Fitters lay on and check a robot's roll belt through an 80 mm round opening in the elbow's rear cover, and this part closes it against dust while letting the torch cable through. The opening's centre lies 6 mm to the robot's right of the roll axis and 7 mm above it, with four M4 threads round it at 45.5 mm radius, above, below and to each side; a motor plate comes within 55 mm of that centre, and a wire feeder stands 37 mm behind the cover. The 20 mm cable runs on the roll axis in a rubber grommet made for a 24 mm hole in 1.9 mm sheet. There is no load beyond the cable's rubbing, and the yearly need is 1,000.

With no load to carry, a flat disc is enough: laser cut from 1.9 mm mild steel, the thickness the grommet grips, then tumbled and painted.

The disc is 102 mm across. It overlaps the 80 mm opening by 11 mm all round, which seats it outside the four screws, and it still clears the motor plate by 4 mm.

The cable hole is 24 mm and sits 9.2 mm off the disc's centre, because the opening is off the roll axis and the cable is not. The four 4.5 mm screw holes therefore fit in one position only if the cable is to run straight.

The hole is closed, not slotted, so it holds the grommet all round. For a look at the belt, the disc slides back along the cable into the space before the feeder.

The part in CadQuery (millimetres):

```python
"""Belt hatch, in its place on the elbow: x forward, y to the robot's left, z up.

The origin lies on the elbow's axis, 200 below the roll axis; the rear cover's outer face is at x = -16.76.
"""

import cadquery as cq

CLEARANCE = {3: 3.4, 4: 4.5, 5: 5.5, 6: 6.6, 8: 9, 16: 18}

ROLL_Z = 200
ELBOW_BACK = -12
REAR_COVER_T = 4.76
TORCH_HOLE = 24
BELT_HATCH = (-6, 7)  # from the roll axis
BELT_HATCH_D = 102
HATCH_T = 1.9

face = ELBOW_BACK - REAR_COVER_T
y, z = BELT_HATCH
hatch = (
    cq.Workplane("YZ", origin=(face - HATCH_T, y, ROLL_Z + z))
    .circle(BELT_HATCH_D / 2)
    .pushPoints([(-y, -z)])
    .circle(TORCH_HOLE / 2)
    .polarArray(91 / 2, 0, 360, 4)
    .circle(CLEARANCE[4] / 2)
    .extrude(HATCH_T)
)

result = hatch
```
